This is the back half of the sealed control box on a car-charging lead. Sizes are in mm from the box's centre, depths from the seam.

1. Front half: rim 3.8 wide, corners at (±53, ±74), rounded 60, and (±33.5, ±112), rounded 20. Its central tongue, 1.3 wide and 1.1 high, presses on a gasket 2 high.
2. Six 3.5 x 13 screws from behind, at (±25, ±93) and (±37.5, 0), reach 10 into the front. Soft plugs, 9.8 across with a 10.6 bead, and 3.5 long, cover them.
3. Mains board, 84 x 132, notched 13.5 wide round the screw wells at (±37.5, 0): underside 20 deep, 9 free beneath, 2.9 x 9.5 screws at (±34, ±61), (-23.3, 1.5), (37.5, 11).
4. A 10.5 cable enters each end, 11 deep, through a boot with a 14.3 neck and pockets 7 across at x ±13.5. Clamps at y ±98, feet 9 deep, 2.9 x 16 screws 17 apart, take 100 N.
5. At most 40 deep. A 50 x 90 rating label, 0.2 thick, lies sunk in the middle of the back. Outdoors, IP65, -10 to 40 °C. 30,000 a year.

The depth adds up from the seam: 20 mm to the board, 9 beneath it and a 3 mm back make 32. I mould the shell in flame-retardant polycarbonate, because it surrounds mains parts and one tool can form every boss and saddle.

The rim's groove is 1.8 mm wide and 2.7 deep. Less the 1.1 tongue, that leaves 1.6 for the 2 mm gasket: 20% squeeze, fixed by the rims meeting.

The screw wells stop 3 mm short of the seam, so a 13 mm screw reaches 10 into the front. They open inside the gasket's line, so each has a 9.6 mm mouth for a plug.

Each cable lies in a saddle bored 9.3, which bites 0.6 into the jacket. A 100 N pull acts 18 mm above the floor, 1.8 N·m, so two ribs brace each saddle against the end wall. Slides form the 14 mm boot holes and the pegs that stop the boots turning.

The model, in build123d:

```python
"""Rear shell."""

from functools import cache
from math import copysign, radians, tan
from build123d import *

SMALL_PILOT = 2.3
BOSS_D = 6.2
CLAMP_X = 8.5
CLAMP_FOOT = 2
CLAMP_BORE = 9.3
CLAMP_TOOTH = 2.2
BOX_END, WALL, RIM = 112, 3, 3.8
OUTLINE = ((33.5, BOX_END, 20), (53, 74, 60), (53, -74, 60), (33.5, -BOX_END, 20))
BACK = ((30, 111.2, 18), (48, 73, 55), (48, -73, 55), (30, -111.2, 18))
CHINE_Z, BACK_Z = -12, -32
FLOOR_Z = BACK_Z + WALL
POWER_BOARD_Z = -20
POWER_BOARD_L = 132
GROOVE_W = 1.8
GROOVE_DEPTH = 2.7
CABLE_Z = -11
BOOT_HOLE, BOOT_PEG, BOOT_POCKETS, BOX_CLAMP_Y = 14, 6.8, [(-13.5, 0), (13.5, 0)], 98
BOOT_SEATS = [Rot(0, 0, turn) * Pos(0, BOX_END - 0.25, CABLE_Z) * Rot(-90, 0, 0) for turn in (0, 180)]
CASE_SCREWS = [(side * x, y) for x, y in ((25, 93), (37.5, 0), (25, -93)) for side in (-1, 1)]
POWER_SCREWS = [(x, y) for x in (-34, 34) for y in (-61, 61)] + [(-23.3, 1.5), (37.5, 11)]
WELL_D = 8
WELL_SEAT = -3
COVER_D = 9.6
COVER_H = 3.5
LABEL_W, LABEL_L, LABEL_T = 50, 90, 0.2


def peg(d, z0, z1, draft=0.6):
    """A round post or hole, d across at z0, that narrows toward z1."""
    high = abs(z1 - z0)
    return Solid.make_cone(d / 2, d / 2 - high * tan(radians(draft)), high, Plane((0, 0, z0), z_dir=(0, 0, z1 - z0)))


def rounded(corners):
    with BuildSketch() as s:
        with BuildLine():
            Polyline([c[:2] for c in corners], close=True)
        make_face()
        for x, y, r in corners:
            if r:
                fillet(s.vertices().sort_by_distance((x, y, 0))[0], r)
    return s.face()


@cache
def plan(half, z, inset=0):
    """A symmetric outline of the box at height z."""
    corners, moved = [*half[::-1], *[(-x, y, r) for x, y, r in half]], []
    for k, (x, y, r) in enumerate(corners):
        here = Vector(x, y)
        a, b = (here - corners[k - 1][:2]).normalized(), (Vector(corners[k + 1 - len(corners)][:2]) - here).normalized()
        here += Vector(0, 0, inset).cross(a + b) / (1 + a.dot(b))
        moved.append((here.X, here.Y, r - copysign(inset, a.cross(b).Z)))
    return Pos(0, 0, z) * rounded(moved)


def seam_band(width, z0, z1):
    """A band that follows the middle of the shells' rim."""
    with BuildPart() as p:
        extrude(plan(OUTLINE, z0, (RIM - width) / 2), z1 - z0, dir=(0, 0, 1))
        extrude(plan(OUTLINE, z0, (RIM + width) / 2), z1 - z0, dir=(0, 0, 1), mode=Mode.SUBTRACT)
    return p.part


@cache
def rear_form(side=0, back=0):
    with BuildPart() as p:
        loft([plan(OUTLINE, 0, side), plan(OUTLINE, CHINE_Z, side + 0.25), plan(BACK, BACK_Z + back, side * 0.95)], ruled=True)
        fillet(p.faces().sort_by(Axis.Z)[0].edges(), 4.5 - back)
    return p.part


def saddle(depth, bed=Pos(), width=2 * CLAMP_X, x=CLAMP_X, bore=CLAMP_BORE):
    """A web with two screw bosses under the cable, which runs along the y of bed."""
    with BuildPart() as p:
        with BuildSketch(Plane.XY.offset(-depth)):
            Rectangle(width, CLAMP_TOOTH)
        extrude(amount=depth + 1.5 * bed.position.Z, taper=0.6)
        with Locations(bed):
            Cylinder(bore / 2, 20, rotation=(90, 0, 0), mode=Mode.SUBTRACT)
        with GridLocations(2 * x, 0, 2, 1):
            add(peg(BOSS_D, CLAMP_FOOT, -depth, -0.6))
            add(peg(SMALL_PILOT, CLAMP_FOOT, -depth), mode=Mode.SUBTRACT)
    return p.part


with BuildPart() as p:
    add(rear_form())
    add(rear_form(RIM, WALL), mode=Mode.SUBTRACT)
    add(seam_band(GROOVE_W, -GROOVE_DEPTH, 0), mode=Mode.SUBTRACT)
    with Locations(*CASE_SCREWS):
        add(peg(11.4, 0, FLOOR_Z, -1.2))
        add(peg(WELL_D, BACK_Z, WELL_SEAT), mode=Mode.SUBTRACT)
        add(peg(COVER_D, BACK_Z, BACK_Z + COVER_H, 0.8), mode=Mode.SUBTRACT)
        add(peg(4, WELL_SEAT, 0), mode=Mode.SUBTRACT)
    with Locations(*POWER_SCREWS):
        add(peg(BOSS_D, POWER_BOARD_Z, FLOOR_Z, -1))
        add(peg(SMALL_PILOT, POWER_BOARD_Z, FLOOR_Z - 0.5), mode=Mode.SUBTRACT)
    with GridLocations(0, POWER_BOARD_L - 4, 1, 2):  # rests under the terminals
        add(peg(3, POWER_BOARD_Z, FLOOR_Z, -1))
    with Locations((0, BOX_CLAMP_Y, CABLE_Z), (0, -BOX_CLAMP_Y, CABLE_Z)):
        add(saddle(CABLE_Z - FLOOR_Z))
    with BuildSketch(Plane.XY.offset(FLOOR_Z - 1)):  # ribs from the saddles to the end walls
        with GridLocations(2 * CLAMP_X, BOX_CLAMP_Y + BOX_END - 1, 2, 2):
            Rectangle(2, BOX_END - BOX_CLAMP_Y - 5)
    extrude(amount=14, taper=0.6)
    with Locations(*BOOT_SEATS):
        Cylinder(BOOT_HOLE / 2, 16, mode=Mode.SUBTRACT)
        with Locations(*BOOT_POCKETS):  # pegs that keep the boots from turning
            add(peg(BOOT_PEG, -1, 3, 2))
            add(peg(BOOT_PEG - 3, 3, 0.3, 2), mode=Mode.SUBTRACT)
    with BuildSketch(Plane.XY.offset(BACK_Z)):
        RectangleRounded(LABEL_W + 1, LABEL_L + 1, 3.5)
    extrude(amount=2 * LABEL_T, mode=Mode.SUBTRACT)

result = p.part
```
